- One of three level stiffeners on the front wall of a transformer tank. They stop the 6 mm steel wall from bulging into the low-voltage room.
- Datum: the side face of an upright steel post on the wall, where the stiffener starts.
- The tank's side wall, which bears the other end of the span, has its inner face 856 mm from the datum.
- A sheet cabinet slides onto the tank afterwards. The edge of its opening lies 862 mm from the datum and may sit 5 mm to either side.
- Worst load: 50 kPa of gas and 7 kPa of oil head, on a strip of wall 356 mm high.
- Room in front of the wall: 200 mm.
- Indoors in a ventilated outdoor cabinet, −25 to 40 °C.
- 900 a year.

Bending decides this part. The strip of wall loads it with 0.057 MPa × 356 mm = 20.3 N/mm, and over 856 mm that gives 20.3 × 856² / 8 = 1.86 kN m.

A flat bar 60 × 16 mm, standing on edge, has a section modulus of 16 × 60² / 6 = 9,600 mm³. The stress is then 194 MPa, without counting the help of the wall it is welded to. S355 leaves a good margin. The same bar laid flat would have 2,560 mm³ and reach 726 MPa, so it stands on edge and takes 60 mm of the room.

It is 852 mm long. One end butts against the post. The other stops 4 mm short of the side wall's inner face, close enough to hand the load over, and 10 mm short of the cabinet's edge, so 5 mm remain when the cabinet sits fully to one side.

Stock bar sawn square needs no other work before welding.

The model, in OpenSCAD:

```openscad
// LV rib.

$fn = 96;

SHEET = 2;
HV_WALL_X = 930;
TANK_LEFT = 260;
TANK_L = 1550;
TANK_RIGHT = TANK_LEFT + TANK_L;
RIB_T = 16;
RIB_W = 60;

translate([0, -RIB_W, -RIB_T / 2])
    cube([TANK_RIGHT - 10 - HV_WALL_X - SHEET - RIB_T, RIB_W, RIB_T]);
```
